In a binocular head, each eyepiece stands on a tube that slides sideways to suit the user's eyes. Design that tube. Heights are from the head's face.

It screws into a slide with an M24x0.75 thread, 5.3 mm deep, whose top lies 2.05 mm below the face. In between is a 2 mm face plate with a slot 29 mm wide and 40 mm long, which should stay covered round the tube. The tube moves 11 mm along it, in the middle of the slide, which is 50 mm long and 34 mm wide. A prism below sends up a beam up to 14 mm wide.

A focusing sleeve goes over the tube. It rests at height 2 mm, has a 30.6 mm bore up to 11.5 mm and then an M30x1.5 thread, and is screwed out by up to 2.5 mm. An O-ring 29 x 1 between tube and sleeve must hold the setting. The sleeve carries an eyepiece whose 23.2 mm barrel reaches down to 11 mm; above 20 mm the sleeve closes in on it.

Quantity: 120 a year.

All the working surfaces share one axis, so the tube is turned from aluminium in two chuckings: first the land and thread for the sleeve, then the foot.

The foot has an M24x0.75 thread and seats on the slide with a 28 mm neck. The neck passes the 29 mm slot with 0.5 mm on each side. A 33 mm flange runs 0.5 mm above the face plate and covers the slot's width; its upper side is the sleeve's rest. At either end of the travel, 9 mm of the slot's length lies beyond the flange; there the slide closes it from below, all but the last 0.5 mm. That gap misses the brief: the slot's far end lies 25.5 mm from the tube's axis, and the slide reaches only 25 mm. The neck must shrink to 26 mm and the slot to 27 x 38 mm; its far end then lies 24.5 mm away, over the slide.

A 30.56 mm land guides the sleeve's bore with 0.04 mm of play. The O-ring's groove has a 29 mm root, so the 1 mm cord has 0.8 mm of room: a 20% squeeze, enough to drag. The M30x1.5 thread runs from 11.5 to 19.5 mm and ends just below the place where the sleeve closes in.

The bore is 24 mm down to height 8 mm, which leaves 3 mm under the eyepiece's barrel. Below that it is 20 mm and clears the beam.

The part in CadQuery (millimetres):

```python
"""Eye tube."""

import cadquery as cq

RUN = 0.04  # play of a running fit, taken off the shaft
FACE_T = 2
EYE_THREAD = 24
EYEPIECE_D = 23.2
EYE_NECK, EYE_BORE, EYE_STUB = 28, 20, 4
DIOPTER_D = 30
DIOPTER_SEAT = 2
DIOPTER_DRAG = 7.5
DIOPTER_THREAD = (11.5, 19.5)
DIOPTER_SKIRT = 30.6


def turned(*corners):
    """A half section of (diameter, z) corners, revolved about z."""
    return (
        cq.Workplane("XZ")
        .polyline([(d / 2, z) for d, z in corners])
        .close()
        .revolve(360, (0, 0), (0, 1))
    )


def groove(root, at, width):
    return (
        cq.Workplane("XY", origin=(0, 0, at - width / 2))
        .circle(root / 2 + 6)
        .circle(root / 2)
        .extrude(width)
    )


seat, (start, end), land, bore = -FACE_T - 0.05, DIOPTER_THREAD, DIOPTER_SKIRT - RUN, EYEPIECE_D + 0.8
tube = (
    turned(
        (EYE_BORE, seat - EYE_STUB),
        (EYE_THREAD, seat - EYE_STUB),
        (EYE_THREAD, seat - 1.2),
        (EYE_THREAD - 1.2, seat - 1.2),
        (EYE_THREAD - 1.2, seat),
        (EYE_NECK, seat),
        (EYE_NECK, 0.5),
        (33, 0.5),
        (33, DIOPTER_SEAT),
        (land, DIOPTER_SEAT),
        (land, start),
        (DIOPTER_D, start),
        (DIOPTER_D, end - 0.8),
        (DIOPTER_D - 1.6, end),
        (bore, end),
        (bore, 8),
        (EYE_BORE, 8),
    )
    .cut(groove(DIOPTER_SKIRT - 1.6, DIOPTER_DRAG, 1.4))
    .cut(groove(DIOPTER_D - 2.2, start - 1.1, 2.2))
)

result = tube
```
